Users of our cryopump get one spare CF16 port on the side of the neck. This part is the pump's half of that port.

Measure from the neck's axis. The neck is a 304L tube, 73 mm outside and 69 mm inside, with a 19 mm cross hole. The port's sealing face stands at 68 mm. Nothing may come nearer than 31 mm, because a cylinder passes there during assembly.

The mating flange is a standard CF16: 34 mm outside, six 4.4 mm clearance holes on a 27 mm circle, for M4 × 16 screws. Its copper gasket is 21.2 mm outside, 16.2 mm inside and 2 mm thick. Tightened, the two flange faces stand 0.4 mm apart.

The joint to the neck is permanent. The port must hold 1e-8 mbar, survive bakes at 80 °C and seal again with each new gasket. Make 300 a year.

Flange and tube are one piece, turned from 35 mm bar in 304L. That saves a weld between them, welds readily to the neck and is harder than the copper it has to bite.

The face follows CF16. A recess of 21.4 mm centres the gasket, and a knife edge of 18.3 mm lies 0.65 mm below the face. With the faces 0.4 mm apart, the edge sinks 1 − 0.2 − 0.65 = 0.15 mm into the copper. The six holes are tapped M4 through the 7.5 mm flange, so no nuts are needed behind it.

The tube is 18.9 mm outside with a 16 mm bore. It ends 33 mm from the neck's axis. The neck's bore curves away, so its wall ends at 33.2 mm beside the tube and at 34.5 mm on the centreline; the tube therefore comes through all round and still keeps 2 mm from the limit.

CAD program (CadQuery, mm):

```python
"""Port nipple. The origin is the centre of the sealing face, 68 mm from the neck's axis; z runs from there towards the neck."""

import cadquery as cq

NECK_BORE = 69
PORT_FACE = 68
PORT_D = 19
CF_D = 34
CF_T = 7.5
CF_PCD = 27
CF_WALL = 21.4
CF_KNIFE = 18.3
CF_TIP = 0.65
CF_FLOOR = 1.2
PORT_L = PORT_FACE - NECK_BORE / 2 + 1.5


def steps(z, *rows):
    """Corners (diameter, z) of a turned outline that starts at z. A row: diameter, z of its end, chamfer at its start, at its end."""
    corners = []
    for d, end, *chamfers in rows:
        first, last = chamfers or (0, 0)
        corners += [(d - 2 * first, z)] * bool(first) + [(d, z + abs(first)), (d, end - abs(last))] + [(d - 2 * last, end)] * bool(last)
        z = end
    return corners


KNIFE = [(CF_WALL, 0), (CF_WALL, CF_FLOOR), (CF_KNIFE, CF_TIP), (CF_KNIFE - 0.4, CF_FLOOR)]
PORT_NIPPLE = {"outside": steps(0, (CF_D, CF_T, 0.4, 0.4), (PORT_D - 0.1, PORT_L)), "inside": KNIFE + steps(CF_FLOOR, (PORT_D - 3, PORT_L))}

nipple = (
    cq.Workplane("XZ")
    .polyline([(d / 2, z) for d, z in PORT_NIPPLE["outside"] + PORT_NIPPLE["inside"][::-1]])
    .close()
    .revolve(360, (0, 0), (0, 1))
    .copyWorkplane(cq.Workplane("XY", origin=(0, 0, CF_T)))
    .polarArray(CF_PCD / 2, 30, 360, 6)
    .hole(4, CF_T)
)

result = nipple
```
